Design the gear that sits on a servo motor's shaft and drives a robot's forearm roll. The shaft is 22 mm in diameter and ends 40 mm from the motor's mounting face, with a 6 mm key and an M6 thread in its end; the motor's pilot takes the first 4 mm. The mating wheel has 88 teeth of module 1.5, lies 93 mm from the shaft's axis and occupies 86 to 98 mm from the same face. Torque peaks at 18 N m, at up to 3,300 rpm in grease, and the motor is fitted with its gear on through a 62 mm opening. Yearly need: 40.

The centre distance settles the teeth: 2 x 93 / 1.5 - 88 = 36. Their tips are 57 mm across, which leaves 2.5 mm a side in the 62 mm opening.

The wheel lies well beyond the shaft's end, so the pinion is a long 36 mm hub with its teeth at the far end, from 85 to 99 mm. They overlap the wheel by 1 mm at each side, so small errors in depth cost no contact. At 18 N m the tooth force is about 710 N, and the hub's thinnest ring sees only some 14 MPa in bending.

The blank is turned from 42CrMo4, then hobbed and hardened on its teeth; the bore is ground. The bore is blind, so its keyway is slotted, not broached, and ends in a 28.5 mm groove where slotting tool and grinding wheel run out. An M6 screw, reached through an 11 mm hole from the toothed end, draws the pinion onto the shaft.

The model, in CadQuery:

```python
"""Roll pinion."""

import math
import cadquery as cq

CLEARANCE = {3: 3.4, 4: 4.5, 5: 5.5, 6: 6.6, 8: 9, 10: 11, 12: 13.5, 16: 17.5, 20: 22}  # ISO 273 medium
COUNTERBORE = {3: 6.5, 4: 8, 5: 10, 6: 11, 8: 15, 10: 18, 12: 20, 16: 26, 20: 36}
KEYS = {12: (4, 4, 2.5), 14: (5, 5, 3), 15: (5, 5, 3), 20: (6, 6, 3.5), 22: (6, 6, 3.5), 30: (8, 5, 3), 35: (10, 8, 5)}  # DIN 6885 by shaft: width, height, depth in the shaft
LEAD_IN, BACKLASH = 0.5, 0.03  # the backlash comes off each gear of a pair
RELIEFS, RELIEF_WIDTH = {22: 28.5, 35: 43}, 4  # by bore: the groove in which a blind keyway ends


def polar(radius, angle):
    return radius * math.cos(math.radians(angle)), radius * math.sin(math.radians(angle))


def flank_angle(module, teeth, r):
    """Half a 20 degree involute tooth's angle at radius r."""
    involute = lambda a: math.tan(a) - a
    pitch = module * teeth / 2
    base = pitch * math.cos(math.radians(20))
    return (math.pi * module / 2 - BACKLASH) / (2 * pitch) + involute(math.radians(20)) - involute(math.acos(base / max(r, base)))


def cut_teeth(blank, module, teeth, z0, z1):
    """Cuts the gaps of a spur gear into its blank, leaving a tooth on +X."""
    pitch = module * teeth / 2
    root, foot, tip = pitch - 1.25 * module, pitch - 0.95 * module, pitch + module
    side = [(root, flank_angle(module, teeth, foot) + 0.2 * module / root), *((r, flank_angle(module, teeth, r)) for r in (foot, pitch, tip))]
    left, right = ([polar(r, 180 / teeth + way * (math.degrees(a) - 180 / teeth)) for r, a in side] for way in (1, -1))
    beyond = [(x * (1 + module / tip), y * (1 + module / tip)) for x, y in (left[3], right[3])]
    gap = (
        cq.Workplane("XY", origin=(0, 0, z0))
        .moveTo(*left[0])
        .lineTo(*left[1])
        .threePointArc(left[2], left[3])
        .lineTo(*beyond[0])
        .lineTo(*beyond[1])
        .lineTo(*right[3])
        .threePointArc(right[2], right[1])
        .lineTo(*right[0])
        .close()
        .extrude(z1 - z0)
        .val()
    )
    gaps = cq.Workplane("XY").polarArray(0, 0, 360, teeth).eachpoint(lambda place: gap.moved(place))
    return blank.cut(gaps)


PILOT_HEIGHT = 4
SHAFT, REACH, END_SCREW, GRIP = 22, 40, 6, 6  # of the motor

GEARBOX_BACK = 124
MOTOR_PLATE = 26
WRIST_MODULE, WRIST_PINION, GEAR_FACE = 1.5, 36, 12
TRAINS = {"roll": (88, 50, 184, 0), "bend": (78, -46, 158, 0), "twist": (66, 165, 128, 90)}  # wheel's teeth, motor's bearing from the axis, wheel's back, plugs' heading


def pinion_back(train):
    return TRAINS[train][2] - GEARBOX_BACK + MOTOR_PLATE - 1


train = "roll"

back = pinion_back(train)
front = back + GEAR_FACE + 2
bottom = PILOT_HEIGHT + 2

# Hub and gear blank
pinion = (
    cq.Workplane("XY", origin=(0, 0, bottom))
    .circle(36 / 2)
    .extrude(back + 1 - bottom)
    .faces("<Z")
    .chamfer(LEAD_IN)
)
gear_blank = (
    cq.Workplane("XY", origin=(0, 0, back))
    .circle(WRIST_MODULE * (WRIST_PINION + 2) / 2)
    .extrude(front - back)
)
pinion = pinion.union(gear_blank)

# Shaft seat with its lead-in and relief groove, then the end screw's hole and counterbore
bore = (
    cq.Workplane("XZ")
    .polyline([
        (0, bottom),
        (SHAFT / 2 + LEAD_IN, bottom),
        (SHAFT / 2, bottom + LEAD_IN),
        (SHAFT / 2, REACH - RELIEF_WIDTH),
        (RELIEFS[SHAFT] / 2, REACH - RELIEF_WIDTH),
        (RELIEFS[SHAFT] / 2, REACH),
        (CLEARANCE[END_SCREW] / 2, REACH),
        (CLEARANCE[END_SCREW] / 2, REACH + GRIP),
        (COUNTERBORE[END_SCREW] / 2, REACH + GRIP),
        (COUNTERBORE[END_SCREW] / 2, front + 1),
        (0, front + 1),
    ])
    .close()
    .revolve(360, (0, 0), (0, 1))
)
pinion = pinion.cut(bore)

# It ends in a groove on the bore's floor, where the slotting tool and the grinding wheel run out.
width, height, depth = KEYS[SHAFT]
keyway = cq.Workplane("XY").box(
    SHAFT / 2 + height - depth + 0.3, width, REACH - RELIEF_WIDTH, centered=(False, True, False)
)
pinion = pinion.cut(keyway)

pinion = cut_teeth(pinion, WRIST_MODULE, WRIST_PINION, back, front)

result = pinion
```
